An arm joins a toy quadcopter's body to one rotor drive and covers that drive from above. Origin: the rotor's axis at ground level, +x away from the body.

- Body: 1.4 mm screws go up into it at x = -109.7 (face at 29) and -93.9 (face at 32).
- Drive: two 2.9 mm bosses at (0, ±8.6), tops at 34.8, screwed from above. Its 8 mm motor at x = -9.5 ends at 35.5 and needs air.
- Foot: rim at 27.5 with corners (15.7, ±10.7), (-1, ±21.2), (-21, ±9.8); screws from below at (-1, ±16) (faces at 26.4).
- Propeller: 7 mm stem from 37.8 up; blades above 42.
- Two leads with a 3.2 x 3.5 mm plug run to the body.
- A strip with ten 1.2 mm pegs closes the lead channel: five pairs, 5.9 mm apart, every 15 mm from x = -25.
- Lift 0.6 N, torque 9.7 mN m.
- 400,000 a year, as light as possible.

Lift bends the arm most at the body: 0.6 x 93.9 = 56 N mm at the outer screw. The inner one, 15.8 mm further in, takes 3.6 N.

I mould arm and motor cap as one polypropylene piece, open below, with 0.7 mm walls. No joint then lies between cap and arm. The arm is 4.5 mm deep and tapers from 26 mm at the root to 16.5 mm, which keys it in the body.

Two ribs, 6.6 mm wide over all, run underneath and deepen toward the root, where they reach down to 24.6. The strip closes them to a box round the leads, which resists twist. Ten bosses have six-sided holes that bite the strip's pegs. At the cap, a cross rib that ran straight down would leave only 6.3 mm for the strip, which is 6.6 mm wide there, so they would overlap by 0.15 mm a side. Below 28.2 that rib is therefore cut back to 3.4 mm from the middle on both sides, which gives the strip 0.1 mm of play a side. A window at the root lets the plug through.

The cap has a 9.4 mm hole for the propeller's stem, six straight vents, and four curved ones over the motor. The drive's screws sit in wells, each with a socket that centres its boss.

The model, in build123d:

```python
"""Arm."""

import math
from functools import cache
from build123d import *

WALL = 0.7  # polypropylene airframe
DRAFT = math.tan(math.radians(0.6))
PLAY = 0.1  # between mouldings that sit in each other
SMALL_PILOT = 1.1
SMALL_CLEAR = 1.6
SMALL_BOSS = 2.9
SMALL_WELL = 3.0
SCREW_SEAT = 0.8  # plastic under a screw's head
ROTOR_XY = 95
ARM_REACH = math.hypot(ROTOR_XY, ROTOR_XY)
BELLY_Z = 29
ARM_Z, ARM_TOP_Z, CAP_Z = 27.5, 32, 38
ARM_ROOT_R = 29  # from the middle of the body
ARM_ROOT_X, ARM_END_X = ARM_ROOT_R - ARM_REACH, -17
ARM_ROOT_W, ARM_END_W, ARM_EDGE = 26, 16.5, 0.5
INNER_SCREW_R, OUTER_SCREW_R = 24.7, 40.5  # one through the arm's heel under the belly, one at the bowl's edge
INNER_SCREW_X, OUTER_SCREW_X = INNER_SCREW_R - ARM_REACH, OUTER_SCREW_R - ARM_REACH
ARM_PAD_L, ARM_PAD_Z, HEEL_Z = 4.4, 30.4, 28  # undersides of the pads that these screws clamp
KEEL_W, KEEL_ROOT_X, KEEL_ROOT_Z, KEEL_TIP_X, KEEL_TIP_Z = 6.6, INNER_SCREW_X - 3.1, 24.6, -22, ARM_Z + WALL
KEEL_RIB_Y, KEEL_END_X = (KEEL_W - WALL) / 2, -17.5  # the ribs end as gussets inside the cap
COVER_PEG_X, COVER_PEG_PITCH, COVER_PEG_PAIRS, COVER_PEG_D, COVER_PEG_L, COVER_BOSS = -25, 15, 5, 1.2, 2.2, 2.5
WIRE_HOLE_X, WIRE_HOLE_L, WIRE_HOLE_W = ARM_ROOT_X + 5.5, 4.6, 4.2  # the motor's plug passes it flat
SEAT_WINDOW_L, SEAT_WINDOW_YS, SKIN_WINDOW_Y = 7.4, (0.6, 11), 3.8  # ways for the leads and for air
POD_SEAM_RING = (ARM_Z, (15.7, 10.7), (-1, 21.2), (-21, 9.8), 5)
BAND_RING = (29.5, (15.6, 10.65), (-1, 21.1), (-20.9, 9.75), 5)
CROWN_RING = (CAP_Z, (12.3, 8.4), (-2.5, 17.2), (-19.8, 7.4), 10)
CAP_RINGS = (POD_SEAM_RING, BAND_RING, CROWN_RING)
POD_EDGE, CAP_SWELL = 1.0, 0.4
HUB_HOLE = 9.4
VENT_L, VENT_W = 5, 1.2
CAP_VENTS = ((10.1, 0, 90), (-17.6, 0, 90), (-4.4, 13.6, 10), (-4.4, -13.6, -10), (-11, 10.8, 30), (-11, -10.8, -30))  # x, y, angle
MOTOR_VENT_R, MOTOR_VENT_ARC = 4.7, 32
CARRIER_SCREWS, CARRIER_SCREW_Z = [(0, y) for y in (-8.6, 8.6)], 35.6
FOOT_SCREWS = [(-1, y) for y in (-16, 16)]
COLLAR_TOP_Z = 25.7
PEG_BITE = 0.1
MODULE = 0.3
PINION_TEETH = 9
GEAR_TEETH = 54
MOTOR_X = -(MODULE * (PINION_TEETH + GEAR_TEETH) / 2 + 0.05)
MOTOR_D = 8
MOTOR_L = 20
MOTOR_Z = 15.5
SOCKET_DEPTH = 0.8
UP = (Align.CENTER, Align.CENTER, Align.MIN)
DOWN = (Align.CENTER, Align.CENTER, Align.MAX)


def post(d, root_z, end_z):
    """A drafted round, d across at its free end."""
    length = abs(end_z - root_z)
    return Solid.make_cone(d / 2 + DRAFT * length, d / 2, length, Plane((0, 0, root_z), z_dir=(0, 0, end_z - root_z)))


def pin(d, z0, z1):
    """A straight round between two heights."""
    return Solid.make_cylinder(d / 2, abs(z1 - z0), Plane.XY.offset(min(z0, z1)))


def rib(x0, x1, thick, root_z, end_z):
    """A drafted rib along x, as thick as given at its free edge."""
    ends = ((root_z, DRAFT * abs(end_z - root_z)), (end_z, 0))
    return Solid.make_loft([Wire.make_polygon([(x0 - g, -thick / 2 - g, z), (x1 + g, -thick / 2 - g, z), (x1 + g, thick / 2 + g, z), (x0 - g, thick / 2 + g, z)]) for z, g in ends], ruled=True)


def rounded(corners, radius, z, swell=0):
    """A level polygon with round corners, whose sides may swell."""
    with BuildSketch(Plane.XY.offset(z)) as outline:
        with BuildLine():
            for a, b in zip(corners, corners[1:] + corners[:1]):
                SagittaArc(a, b, -swell) if swell else Line(a, b)
        make_face()
        fillet(outline.vertices(), radius)
    return outline.sketch.face()


def pod_ring(rings, z):
    """Corners and corner radius of the foot or cap at a height."""
    low, high = rings[:2] if z <= rings[1][0] else rings[1:]
    t = (z - low[0]) / (high[0] - low[0])
    half = [Vector(a) + (Vector(b) - Vector(a)) * t for a, b in zip(low[1:4], high[1:4])]
    return half + [Vector(p.X, -p.Y) for p in reversed(half)], low[4] + (high[4] - low[4]) * t


def pod_section(rings, z, inset=0):
    corners, radius = pod_ring(rings, z)
    moved = []
    for before, corner, after in zip(corners[-1:] + corners[:-1], corners, corners[1:] + corners[:1]):
        a, b = (before - corner).normalized(), (after - corner).normalized()
        moved.append(corner + (a + b) * (inset / a.cross(b).length))
    return rounded(moved, radius - inset, z)


def arm_section(z, inset=0):
    """The arm in plan. It widens toward the root, which keys it in its seat."""
    root, end = ARM_ROOT_W / 2 - inset, ARM_END_W / 2 - inset
    return rounded([(ARM_ROOT_X + inset, -root), (ARM_END_X, -end), (ARM_END_X, end), (ARM_ROOT_X + inset, root)], 1.6 - inset, z)


def seat_windows(inner_y, z):
    """Two openings through a wall that begins at z, where the arm's root lies under the bowl."""
    x0, x1, outer_y = ARM_ROOT_X + 1.2, ARM_ROOT_X + 1.2 + SEAT_WINDOW_L, SEAT_WINDOW_YS[1]
    return [Solid.extrude(rounded([(x0, side * inner_y), (x1, side * inner_y), (x1, side * outer_y), (x0, side * outer_y)], 1, z), (0, 0, WALL)) for side in (-1, 1)]


def keel_at(x):
    """The height of the keel's lower edge."""
    return min(KEEL_ROOT_Z + (KEEL_TIP_Z - KEEL_ROOT_Z) * (x - KEEL_ROOT_X) / (KEEL_TIP_X - KEEL_ROOT_X), KEEL_TIP_Z)


def keel_section(z, inset=0):
    """The keel in plan; it runs on into the cap."""
    start, half = KEEL_ROOT_X + inset, KEEL_W / 2 - inset
    return Face(Wire.make_polygon([(start, -half, z), (KEEL_END_X, -half, z), (KEEL_END_X, half, z), (start, half, z)]))


def under_keel(top, bottom):
    """The layer between two depths under the keel's lower edge."""
    line = [(x, keel_at(x)) for x in (KEEL_ROOT_X - 1, KEEL_TIP_X, 0)]
    side = Wire.make_polygon([(x, -ARM_ROOT_W, z - top) for x, z in line] + [(x, -ARM_ROOT_W, z - bottom) for x, z in reversed(line)])
    return Solid.extrude(Face(side), (0, 2 * ARM_ROOT_W, 0))


COVER_PEGS = [(x, y, keel_at(x)) for x in (COVER_PEG_X - k * COVER_PEG_PITCH for k in range(COVER_PEG_PAIRS)) for y in (-KEEL_RIB_Y, KEEL_RIB_Y)]


@cache
def cap_body(wall=0):
    """The pod's cap, solid, or the room inside a wall."""
    with BuildPart() as cap:
        band = pod_section(CAP_RINGS, BAND_RING[0], wall * 1.05)
        loft([pod_section(CAP_RINGS, ARM_Z, wall), band], ruled=True)
        loft([band, pod_section(CAP_RINGS, (BAND_RING[0] + CAP_Z) / 2, wall * 1.12 - CAP_SWELL), pod_section(CAP_RINGS, CAP_Z - wall, wall * 1.2 - CAP_SWELL * wall / 3)])
        fillet(cap.faces().sort_by(Axis.Z)[-1].edges(), POD_EDGE - wall * 0.7)
    return cap.part


def arm_body(wall=0):
    """The arm, solid, or the channel inside a wall."""
    with BuildPart() as arm:
        loft([arm_section(ARM_Z, wall), arm_section(ARM_TOP_Z - wall, wall + 0.1)], ruled=True)
        if not wall:
            fillet(arm.faces().sort_by(Axis.Z)[-1].edges(), ARM_EDGE)
    return arm.part


under_z, skin_z, low_z = CAP_Z - WALL, ARM_TOP_Z - WALL, KEEL_ROOT_Z - 0.2
draft = DRAFT * (skin_z - low_z)
seat_z = CARRIER_SCREW_Z - SCREW_SEAT
with BuildPart() as arm:
    add(arm_body())
    add(cap_body())
    with BuildPart(mode=Mode.SUBTRACT):  # the channel, with a cross rib at the bowl's edge and one at the cap
        add(arm_body(WALL))
        for x, low in ((OUTER_SCREW_X, ARM_Z + 1.2), (KEEL_TIP_X + 1.4, ARM_Z)):
            with Locations(Location((x, 0), -90), Location((x, 0), 90)):
                add(rib(KEEL_RIB_Y + 0.2, ARM_ROOT_W / 2, WALL, ARM_TOP_Z, low), mode=Mode.SUBTRACT)
        with Locations((KEEL_TIP_X + 1.4, 0, ARM_Z)):  # the rib at the cap is cut back below the keel, where the strip passes
            Box(2 * WALL, KEEL_W + 2 * PLAY, KEEL_TIP_Z - ARM_Z, align=UP)
    with BuildPart():  # the keel; its heel reaches on under the belly
        loft([keel_section(low_z), keel_section(skin_z, -draft)], ruled=True)
        loft([keel_section(low_z, WALL), keel_section(skin_z, WALL + draft)], ruled=True, mode=Mode.SUBTRACT)
        with Locations((ARM_ROOT_X + WALL / 2, 0, BELLY_Z)):
            Box(ARM_ROOT_R, ARM_ROOT_W, ARM_TOP_Z, align=(Align.MAX, Align.CENTER, Align.MIN), mode=Mode.SUBTRACT)
        with Locations((KEEL_ROOT_X + WALL / 2, 0, HEEL_Z)):
            Box(ARM_ROOT_X - KEEL_ROOT_X, 2 * KEEL_RIB_Y, BELLY_Z - HEEL_Z, align=(Align.MIN, Align.CENTER, Align.MIN))
        with Locations((OUTER_SCREW_X, 0, ARM_PAD_Z)):
            Box(ARM_PAD_L, 2 * KEEL_RIB_Y, skin_z - ARM_PAD_Z, align=UP)
        with Locations(*[(x, y) for x, y, _ in COVER_PEGS]):
            add(post(COVER_BOSS, skin_z, low_z))
            add(post(COVER_PEG_D - 0.25, low_z, skin_z), mode=Mode.SUBTRACT)
        add(under_keel(0, ARM_Z), mode=Mode.SUBTRACT)
        with BuildSketch(*[Pos(x, y, z - 0.2) for x, y, z in COVER_PEGS]):  # six flats bite each peg
            RegularPolygon((COVER_PEG_D - PEG_BITE) / 2, 6, major_radius=False)
        extrude(amount=COVER_PEG_L + 0.5, mode=Mode.SUBTRACT)
    with BuildPart(mode=Mode.SUBTRACT):  # the room in the cap, with the foot's bosses tied to its wall
        add(cap_body(WALL))
        for x, y in FOOT_SCREWS:
            add(Pos(x, y) * post(SMALL_BOSS, CAP_Z, ARM_Z - 1), mode=Mode.SUBTRACT)
            add(Location((x, y), math.copysign(90, y)) * rib(0, 6, WALL, CAP_Z, ARM_Z + 0.5), mode=Mode.SUBTRACT)
        with Locations((0, -KEEL_RIB_Y), (0, KEEL_RIB_Y)):
            add(rib(KEEL_TIP_X, KEEL_END_X, WALL, CAP_Z, KEEL_TIP_Z), mode=Mode.SUBTRACT)
        add(rib(MOTOR_X + MOTOR_D / 4, MOTOR_X + MOTOR_D / 2, WALL, CAP_Z, MOTOR_Z + MOTOR_L + PLAY), mode=Mode.SUBTRACT)  # keeps the motor down
    with Locations(*FOOT_SCREWS):
        add(pin(SMALL_BOSS, COLLAR_TOP_Z + WALL, ARM_Z))
        add(post(SMALL_PILOT - 0.15, COLLAR_TOP_Z + WALL, CAP_Z - 2), mode=Mode.SUBTRACT)  # cored deep against sinks
    # wells for the carrier's screws, each with a socket for its boss
    with Locations(*CARRIER_SCREWS):
        add(post(SMALL_WELL + 2 * WALL, under_z + WALL / 2, seat_z - SOCKET_DEPTH))
        add(post(SMALL_WELL, CAP_Z, CARRIER_SCREW_Z), mode=Mode.SUBTRACT)
        add(pin(SMALL_CLEAR, seat_z, CARRIER_SCREW_Z), mode=Mode.SUBTRACT)
        add(pin(SMALL_BOSS + PLAY, seat_z - SOCKET_DEPTH, seat_z), mode=Mode.SUBTRACT)
    with BuildSketch(Plane.XY.offset(CAP_Z)):  # the hub's hole and the vents
        Circle(HUB_HOLE / 2)
        with Locations(*[Location((x, y), angle) for x, y, angle in CAP_VENTS]):
            SlotOverall(VENT_L, VENT_W)
        for angle in (45, 135, 225, 315):
            SlotArc(Edge.make_circle(MOTOR_VENT_R, Plane((MOTOR_X, 0, 0)), angle - MOTOR_VENT_ARC / 2, angle + MOTOR_VENT_ARC / 2), VENT_W - 0.1)
    extrude(amount=-WALL, mode=Mode.SUBTRACT)
    with Locations((INNER_SCREW_X, 0), (OUTER_SCREW_X, 0)):
        add(pin(SMALL_CLEAR, HEEL_Z, ARM_TOP_Z), mode=Mode.SUBTRACT)
    with Locations((WIRE_HOLE_X, 0, ARM_TOP_Z)):
        Box(WIRE_HOLE_L, WIRE_HOLE_W, WALL, align=DOWN, mode=Mode.SUBTRACT)
    add(seat_windows(SKIN_WINDOW_Y, skin_z), mode=Mode.SUBTRACT)

result = arm.part
```
